This part closes the rear of a servo motor's frame, fixes the rear bearing and carries the encoder. Datum: joint with the frame, z = 0, z rearward, angles from +x.
- Frame: bore 56, 60 square, corners recessed to 19.8. M3 bolts at (16, 26.5) and quarter turns, heads 5.5 x 3.
- Bearing 28 x 12 x 8, rear face at z = 4.7, clamped by a plate with M2.5 screws at (±17.5, 0). 85 N radial, 213 N rearward.
- Encoder holder: 42.2 across, foot at z = 4.5, peg 1.9 at radius 18.6, 35 degrees. M2 screws at radius 17.8, at 55, 125 and 270 degrees.
- Cover: bore 51, face at z = 4.5, pockets 2 mm deep for the bolt heads. M2.5 screws at (26.5, 16) and quarter turns.
- M3 earth screw at (-1.4, 19.9), lug below at z = 0.5.
- Winding resin ends at z = -4.5, bore 34.
- Both joints watertight, 95 C, 20,000 a year.

Four round fits have to run true to each other: frame, bearing, encoder holder and cover. I die cast the bracket in A380 and turn all four, then drill and tap.

The bearing seat is 7.8 deep for a ring 8 wide, so the ring stands 0.2 proud and the clamp plate bears on it, not on the bracket. The seat is 0.01 tight. A lip 2 thick stops the ring in front, and the hub round it fits inside the resin's 34 bore.

A cored ring leaves a web 4 thick, from z = 0.5 to 4.5. That gives the small threads their length and puts the earth lug's contact face where the lug stands.

The front spigot takes a 1 mm O-ring. The rear one has 0.2 of play and a 1.5 mm cord, because a cover's bore may vary more. Inside it, a 42.4 bore centres the encoder holder. The bolt seats are sunk to z = 2.8, so the heads rise only 1.3 into the cover.

The part in FreeCAD (millimetres):

```python
"""Rear bracket."""

import FreeCAD as App
import Part
from FreeCAD import Vector
from math import cos, radians, sin, tan

SQUARE = 60
RECESS, RECESS_LEAN, RECESS_R, EDGE_R = 19.8, 2, 4.5, 1.5
CAST_DRAFT = 2
CORE_DRAFT = 3.5
LEAD_IN = 0.5
BOLT_OUT, BOLT_SIDE, HEAD_ROOM, POCKET_EDGE_R = 26.5, 16, 3.3, 0.8
M2, M2_5, M3, M5 = 2, 2.5, 3, 5
M3_CLEAR = 3.4
TAP_DRILL = {M2: 1.6, M2_5: 2.05, M3: 2.5, M5: 4.2}
SPIGOT_L, SPIGOT_PLAY, SPIGOT_WALL = 3.2, 0.03, 2.8
GROOVE_FROM = 0.9
GROOVE_W = 1.4
GROOVE_DEPTH = 0.8
COVER_SPIGOT_L = 3.8
COVER_PLAY = 0.2
COVER_GROOVE_W = 2
COVER_GROOVE_DEPTH = 1.15
FLANGE_T = 8
FRAME_L = 65.5
STATOR_D = 56
BRACKET_T, BOLT_SEAT = 4.5, 2.8
WEB_T, REAR_HUB_D, LIP_T, LIP_BORE = 4, 31.6, 2, 23
COVER_BORE, HOLDER_BORE = 51, 42.4
EARTH_HOLE = 4
EARTH_SEAT_D = 7
LUG_SCREW = (3.8, 19.6)
TEETH = 12
REAR_BEARING = (12, 28, 8, 17.1)
REAR_SEAT_FIT, REAR_PROUD = 0.01, 0.2  # the rear ring is pressed in and stands proud, so the retainer clamps it
RETAINER_SCREW_R = 17.5
PILLAR_R = 17.8
PILLAR_ANGLES = (55, 125, 270)
PEG_R = 18.6
PEG_ANGLES = (35, 215)
HALF = SQUARE / 2
BRACKET_AT = FLANGE_T + FRAME_L
COVER_AT = BRACKET_AT + BRACKET_T
HUB_AT = COVER_AT + REAR_PROUD
REAR_BEARING_AT = HUB_AT - REAR_BEARING[2]
SLOT_ANGLE = 180 / TEETH
COVER_SPIGOT = (COVER_SPIGOT_L, COVER_PLAY, COVER_GROOVE_W, COVER_GROOVE_DEPTH)


def polar(r, angle):
    return r * cos(radians(angle)), r * sin(radians(angle))


def turned(x, y, angle):
    a = radians(angle)
    return x * cos(a) - y * sin(a), x * sin(a) + y * cos(a)


def slope(length, angle):
    return length * tan(radians(angle))


TIE_BOLTS = [turned(BOLT_SIDE, BOLT_OUT, 90 * k) for k in range(4)]
COVER_SCREWS = [turned(BOLT_OUT, BOLT_SIDE, 90 * k) for k in range(4)]
RETAINER_SCREWS = [(RETAINER_SCREW_R, 0), (-RETAINER_SCREW_R, 0)]
PILLARS = [polar(PILLAR_R, angle) for angle in PILLAR_ANGLES]
PEGS = [polar(PEG_R, angle) for angle in PEG_ANGLES]
EARTH_POINT = turned(*LUG_SCREW, SLOT_ANGLE)


def rounded_wire(corners):
    """A closed wire through corners (point, fillet), where a fillet of 0 leaves the corner sharp."""
    bends = []
    for i, (point, blend) in enumerate(corners):
        if not blend:
            bends.append((point, None, point))
            continue
        back = (corners[i - 1][0] - point).normalize()
        ahead = (corners[(i + 1) % len(corners)][0] - point).normalize()
        half_angle = back.getAngle(ahead) / 2
        reach = blend / tan(half_angle)
        middle = point + (back + ahead).normalize() * (blend / sin(half_angle) - blend)
        bends.append((point + back * reach, middle, point + ahead * reach))
    edges = []
    for i, (start, middle, end) in enumerate(bends):
        if middle is not None:
            edges.append(Part.Arc(start, middle, end).toShape())
        edges.append(Part.LineSegment(end, bends[(i + 1) % len(bends)][0]).toShape())
    return Part.Wire(edges)


def revolved(points):
    """A half section turned round the shaft's axis, from corners (radius, z) or (radius, z, fillet)."""
    corners = [(Vector(point[0], 0, point[1]), point[2] if len(point) == 3 else 0) for point in points]
    return Part.Face(rounded_wire(corners)).revolve(Vector(0, 0, 0), Vector(0, 0, 1), 360)


def drafted(corners, z, amount, angle):
    """An extrusion from height z whose sides lean in by angle; corners (x, y, fillet) run anticlockwise."""
    inset = slope(amount, angle)
    points = [Vector(x, y, z) for x, y, _ in corners]
    lower, upper = [], []
    for i, point in enumerate(points):
        blend = corners[i][2]
        before = (point - points[i - 1]).normalize()
        after = (points[(i + 1) % len(points)] - point).normalize()
        n1, n2 = Vector(-before.y, before.x, 0), Vector(-after.y, after.x, 0)
        shift = (n1 + n2) * (inset / (1 + n1.dot(n2)))
        convex = before.cross(after).z > 0
        lower.append((point, blend))
        upper.append((point + shift + Vector(0, 0, amount), blend - inset if convex else blend + inset))
    return Part.makeLoft([rounded_wire(lower), rounded_wire(upper)], True, True)


def body_outline():
    """The square with four recessed corners, which leave room for the mounting screws."""
    mouth = RECESS - slope(HALF - RECESS, RECESS_LEAN)
    corner = [(HALF, mouth, EDGE_R), (RECESS, RECESS, RECESS_R), (mouth, HALF, EDGE_R)]
    return [(*turned(x, y, 90 * k), blend) for k in range(4) for x, y, blend in corner]


def head_pockets(screws):
    """Room for four screw heads, each open toward its corner."""
    half = 2 * HEAD_ROOM
    pockets = []
    for x, y in screws:
        cx, cy = x + HEAD_ROOM * x / abs(x), y + HEAD_ROOM * y / abs(y)
        pockets.append([(cx + half * i, cy + half * j, HEAD_ROOM) for i, j in ((-1, -1), (1, -1), (1, 1), (-1, 1))])
    return pockets


def pocket_mouths(shape, z):
    """The upright edges, at height z, where the tie bolts' pockets open to the outside."""
    mouths = [turned(*mouth, 90 * k) for k in range(4) for mouth in ((BOLT_SIDE - HEAD_ROOM, HALF), (RECESS, BOLT_OUT - HEAD_ROOM))]
    return [min(shape.Edges, key=lambda edge: (edge.CenterOfMass - Vector(*mouth, z)).Length) for mouth in mouths]


def spigot(bore, face, way, length=SPIGOT_L, play=SPIGOT_PLAY, width=GROOVE_W, depth=GROOVE_DEPTH):
    """Outer corners of a spigot with its O-ring groove and lead-in, from the joint face outward."""
    r, root = (bore - play) / 2, bore / 2 - depth
    steps = [(r, 0), (r, GROOVE_FROM), (root, GROOVE_FROM), (root, GROOVE_FROM + width), (r, GROOVE_FROM + width),
             (r, length - LEAD_IN), (r - LEAD_IN / 2, length)]
    return [(radius, face + way * z) for radius, z in steps]


def bracket_plate():
    """The band that shows, with sunk seats for the tie bolts."""
    plate = drafted(body_outline(), 0, BRACKET_T, CAST_DRAFT)
    for pocket in head_pockets(TIE_BOLTS):
        plate = plate.cut(drafted(pocket, BOLT_SEAT, BRACKET_T, -CORE_DRAFT))
    return plate.makeFillet(POCKET_EDGE_R, pocket_mouths(plate, (BOLT_SEAT + BRACKET_T) / 2))


def bracket_moat():
    """The cored ring round the bearing hub. The earth lug is drawn up against its floor."""
    inner, outer, floor = REAR_HUB_D / 2, STATOR_D / 2 - SPIGOT_WALL, BRACKET_T - WEB_T
    depth = REAR_BEARING[2] + LIP_T - WEB_T + 1
    lean = slope(depth, CORE_DRAFT)
    return revolved([(inner - lean / 2, floor - depth), (outer + lean, floor - depth), (outer, floor, 0.8), (inner + lean / 2, floor, 0.6)])


seat, pilot, top = (REAR_BEARING[1] - REAR_SEAT_FIT) / 2, HOLDER_BORE / 2, BRACKET_T + COVER_SPIGOT_L
floor = REAR_BEARING_AT - BRACKET_AT
nose = floor - LIP_T

bracket = bracket_plate()
bracket = bracket.fuse(revolved([(0, nose), (pilot, nose), (pilot, -SPIGOT_L), *spigot(STATOR_D, 0, -1)[::-1],
                                 (pilot, 0), (pilot, BRACKET_T), *spigot(COVER_BORE, BRACKET_T, 1, *COVER_SPIGOT), (0, top)]))
bracket = bracket.removeSplitter()
bracket = bracket.cut(bracket_moat())
# Seat of the fixed 6001 bearing, and the pilot bore of the encoder holder
bracket = bracket.cut(revolved([(0, nose), (LIP_BORE / 2, nose), (LIP_BORE / 2, floor), (seat, floor), (seat, BRACKET_T - LEAD_IN),
                                (seat + LEAD_IN, BRACKET_T), (pilot, BRACKET_T), (pilot, top - LEAD_IN), (pilot + LEAD_IN, top), (0, top)]))
bracket = bracket.cut(Part.makeCylinder(EARTH_SEAT_D / 2, COVER_SPIGOT_L + 1, Vector(*EARTH_POINT, top - COVER_SPIGOT_L)))
for places, d in (([EARTH_POINT], EARTH_HOLE), (TIE_BOLTS, M3_CLEAR), (COVER_SCREWS + RETAINER_SCREWS, M2_5),
                  (PILLARS, M2), (PEGS[:1], TAP_DRILL[M2_5])):
    for x, y in places:
        bracket = bracket.cut(Part.makeCylinder(d / 2, top - nose + 2, Vector(x, y, nose - 1)))

result = bracket.removeSplitter()
Part.show(result)
```
